A motor lies beside the lead screw that pushes out a robot's forearm, and the two must turn at the same speed. We want one gear that fits both shafts.

The shafts are parallel, 67.5 mm apart. Both are 12 mm in diameter with a 4 mm wide parallel key, which needs 1.8 mm of depth in the hub. On each, the hub is clamped endwise over a length of 14 mm: on the motor by a washer, on the screw by a nut.

The torque is 2.9 N m in steady work and 5 N m at peak, in both directions, at 450 rpm. The gears get grease when the arm is built and probably never again. Some dust gets in. The arm's position is read at the motor, so keep backlash small. Two a robot, 80 a year.

Equal speed at 67.5 mm between shafts means two equal gears of 67.5 mm pitch diameter. Module 1.5 with 45 teeth gives exactly that, and a cutter for it is a stock item. The outside comes to 70.5 mm.

Strength isn't the issue. 5 N m is 148 N at the teeth, about 18 MPa at their roots over a 14 mm face. Wear is, with one greasing and some dust. So I take 42CrMo4, hob the teeth and harden them, then grind the bore so that it runs true again after hardening.

The face is 14 mm wide, the same as the clamped length, so the gear is a plain disc without a hub and can go on either way round. The 12 mm bore has a 0.5 mm lead-in at both ends and a 4 mm keyway right through. The teeth are cut with 0.15 mm of backlash allowance on each gear, so the pair has 0.3 mm. That is half a degree of turn, and as the screw moves the arm 4 mm a turn, only 0.006 mm of its travel.

The model, in FreeCAD:

```python
"""Feed gear."""

import FreeCAD as App
import Part
from FreeCAD import Vector
from math import acos, cos, degrees, pi, radians, sin, tan


def polar(radius, angle):
    return radius * cos(radians(angle)), radius * sin(radians(angle))


KEYS = {12: (4, 4, 1.8), 17: (5, 5, 2.3), 20: (6, 4, 1.8), 30: (8, 7, 3.3)}  # shaft: width, height, depth in the hub
LEAD = 0.5  # lead-in chamfer
BACKLASH = 0.15
MOTOR_SHAFT_D = 12
FEED_MODULE = 1.5
FEED_TEETH = 45
FEED_GEAR_T = 14


def keyway(shaft, start, end):
    width, _, depth = KEYS[shaft]
    return Part.makeBox(shaft / 2 + depth, width, end - start, Vector(0, -width / 2, start))


def cut_teeth(blank, module, teeth, start, end):
    """The gaps of a spur gear with 20 degree involutes; a tooth lies on +x."""
    pitch_r = module * teeth / 2
    base_r, root_r, tip_r = pitch_r * cos(radians(20)), pitch_r - 1.25 * module, pitch_r + 1.2 * module

    def flank(radius, side):
        roll = acos(base_r / radius)
        half_gap = (pi * module / 2 + BACKLASH) / (2 * pitch_r) + tan(roll) - roll - tan(radians(20)) + radians(20)
        return Vector(*polar(radius, 180 / teeth + side * degrees(half_gap)), start)

    middle_r = (root_r + tip_r) / 2
    edges = [
        Part.Arc(flank(root_r, -1), flank(middle_r, -1), flank(tip_r, -1)).toShape(),
        Part.LineSegment(flank(tip_r, -1), flank(tip_r, 1)).toShape(),
        Part.Arc(flank(tip_r, 1), flank(middle_r, 1), flank(root_r, 1)).toShape(),
        Part.LineSegment(flank(root_r, 1), flank(root_r, -1)).toShape(),
    ]
    gap = Part.Face(Part.Wire(edges)).extrude(Vector(0, 0, end - start))
    return blank.cut([gap.rotated(Vector(0, 0, 0), Vector(0, 0, 1), 360 * k / teeth) for k in range(teeth)])


module = FEED_MODULE
teeth = FEED_TEETH
width = FEED_GEAR_T
bore = MOTOR_SHAFT_D

tip = module * (teeth + 2)
gear = Part.makeCylinder(tip / 2, width).cut(Part.makeCylinder(bore / 2, width))
bore_edges = [e for e in gear.Edges if isinstance(e.Curve, Part.Circle) and abs(e.Curve.Radius - bore / 2) < 1e-6]
gear = gear.makeChamfer(LEAD, bore_edges)
gear = gear.rotated(Vector(0, 0, 0), Vector(0, 0, 1), 180 / teeth)  # the seams fall in a tooth gap and the keyway
gear = cut_teeth(gear, module, teeth, 0, width)
gear = gear.cut(keyway(bore, 0, width))

result = gear
Part.show(result)
```
